Needed: the shaft that carries the forearm of a powered prosthetic elbow, 200 a year. Positions run along its axis from the middle; angles are from the forearm's direction.

- Two ball bearings, 8 mm bore and 5 mm wide, with inner faces at ±17. The rings are bonded on.
- A gear sector, 6 mm wide with a 9 mm hexagon bore, from 10.5 to 16.5. It brings in the torque and may have no play. One corner of the hexagon points to 41°.
- A wheel that turns freely on an 8.02 mm bush, from -7.5 to 9.6.
- A switch cam, 8 mm bore, from -17 to -7.6, held by a 2 mm cross pin at -9.8 and 82°.
- A driver at each end, with a 6 mm square hole from ±25 to ±31.5, square to the forearm and without play.
- An M3 cap screw on the axis at each end, reaching in to ±26.
- The ends must stay inside ±31.5, so that the forearm comes off.
- Torque: 15 N m when the slip clutch gives way.

The squares decide the material. If one end took the whole 15 N m, the shear stress in a 6 mm square would be 15,000/(0.208 × 6³) = 334 MPa, and the cap screw's bore adds about 4%. Tempered 42CrMo4 with a yield of 650 MPa stands about 375 MPa in shear.

The shaft is turned, then the hexagon and squares are milled. Both are 0.02 mm over their bores, so sector and drivers press on without play. The journals are 7.97 mm, which leaves room for the bonding compound and lets the wheel's bush run.

A 12.5 mm collar, 0.8 mm wide, seats the sector and keeps the wheel off it. The sector goes on from one end, and wheel and cam from the other. The corners of the hexagon are turned down to 10.2 mm.

The shaft is 62.6 mm long, so each end stops 0.2 mm short of the limit. Each end is tapped M3, 7 mm deep.

The part in FreeCAD (millimetres):

```python
"""Elbow shaft. x runs along the forearm. The sector is pressed on its hexagon and the drivers on its squares, so that none has play."""

import math
import FreeCAD as App
import Part
from FreeCAD import Vector


def polar(r, angle):
    return (r * math.cos(math.radians(angle)), r * math.sin(math.radians(angle)))


FOLD = 50  # between upper arm and forearm
ELBOW_RANGE = 130
PRESS = 0.02  # the hexagon and the squares are so much over their bores
JOURNAL_PLAY = 0.03  # for retaining compound: a press fit on the shaft too would take up a small bearing's play
PITCH = {2: 0.4, 3: 0.5}
BEARINGS = {"684": (4, 9, 4), "686": (6, 13, 5), "688": (8, 16, 5)}  # bore, outside, width
CHEEK_Z = 17
DOWEL_D = 2
FINAL_Z = 10.5
FINAL_HEX = 9
LAY_ANGLE = -14
FINAL_ANGLE = LAY_ANGLE + ELBOW_RANGE / 2  # the sector's middle tooth, with the arm folded
SHAFT_END_D, SHAFT_COLLAR_D, SHAFT_COLLAR_W, SQUARE = 7.8, 12.5, 0.8, 6
CAM_ANGLE = -8
CAM_PIN_Z = -9.8
ARM_Z = 31.5
DRIVER_L = 6.5
END_PLAY = 0.1


def turned(points):
    """A turned piece from its half section's (radius, z)."""
    spots = [Vector(r, 0, z) for r, z in points]
    face = Part.Face(Part.makePolygon(spots + spots[:1]))
    return face.revolve(Vector(0, 0, 0), Vector(0, 0, 1), 360)


def tapped(d, deep):
    """A blind tapped hole down from z = 0, with the tap drill's run-on and point."""
    core, drilled = (d - PITCH[d]) / 2, deep + 2 * PITCH[d]
    return turned([(0, 0), (d / 2, 0), (d / 2, -deep), (core, -deep), (core, -drilled), (0, -drilled - 0.6 * core)])


def hexagon(flats, angle=0):
    spots = [Vector(*polar(flats / math.sqrt(3), angle + 60 * k), 0) for k in range(6)]
    return Part.Face(Part.makePolygon(spots + spots[:1]))


SHAFT_COLLAR_Z = FINAL_Z - SHAFT_COLLAR_W
SHAFT_END, SHAFT_TAP = ARM_Z - 2 * END_PLAY, 7  # it ends short of the side arms, so that the forearm comes off
SQUARE_FROM, JOURNAL_END, SHAFT_R = ARM_Z - DRIVER_L, CHEEK_Z + BEARINGS["688"][2] + 0.5, (BEARINGS["688"][0] - JOURNAL_PLAY) / 2
SHAFT_HEX_R, SHAFT_HEX_ANGLE = FINAL_HEX / 2 + 0.6, FINAL_ANGLE + FOLD


def shaft_end(side):
    return [(r, side * z) for r, z in ((SHAFT_END_D / 2 - 1, SHAFT_END), (SHAFT_END_D / 2, SHAFT_END - 1), (SHAFT_END_D / 2, JOURNAL_END + 0.5), (SHAFT_R, JOURNAL_END))]


SHAFT_FAR = [*shaft_end(-1), (SHAFT_R, SHAFT_COLLAR_Z), (SHAFT_COLLAR_D / 2, SHAFT_COLLAR_Z)]
SHAFT_NEAR = [*shaft_end(1), (SHAFT_R, CHEEK_Z), (SHAFT_HEX_R - 0.5, CHEEK_Z), (SHAFT_HEX_R, CHEEK_Z - 0.5), (SHAFT_HEX_R, FINAL_Z), (SHAFT_COLLAR_D / 2, FINAL_Z)]
CAM_PIN_HOLE = (Vector(*polar(SHAFT_R, CAM_ANGLE + 90), CAM_PIN_Z), Vector(*polar(1, CAM_ANGLE + 90), 0))

shaft = turned([(0, -SHAFT_END), *SHAFT_FAR, *SHAFT_NEAR[::-1], (0, SHAFT_END)])

hex_l = CHEEK_Z - FINAL_Z
hex_bar = hexagon(FINAL_HEX + PRESS, SHAFT_HEX_ANGLE).extrude(Vector(0, 0, hex_l))
hex_bar.translate(Vector(0, 0, FINAL_Z))
shaft = shaft.cut(Part.makeCylinder(SHAFT_COLLAR_D, hex_l, Vector(0, 0, FINAL_Z)).cut(hex_bar))

across = SQUARE + PRESS
square_bar = Part.makeBox(across, across, 2 * SHAFT_END, Vector(-across / 2, -across / 2, -SHAFT_END))
for side in (-1, 1):
    around = Part.makeCylinder(SHAFT_COLLAR_D, SHAFT_END - SQUARE_FROM, Vector(0, 0, side * SQUARE_FROM), Vector(0, 0, side))
    shaft = shaft.cut(around.cut(square_bar))
    hole = tapped(3, SHAFT_TAP)
    hole.Placement = App.Placement(Vector(0, 0, side * SHAFT_END), App.Rotation(Vector(1, 0, 0), 0 if side > 0 else 180))
    shaft = shaft.cut(hole)

at, way = CAM_PIN_HOLE
shaft = shaft.cut(Part.makeCylinder(DOWEL_D / 2, 2 * SHAFT_COLLAR_D, at - way * SHAFT_COLLAR_D, way))

result = shaft.removeSplitter()
Part.show(result)
```
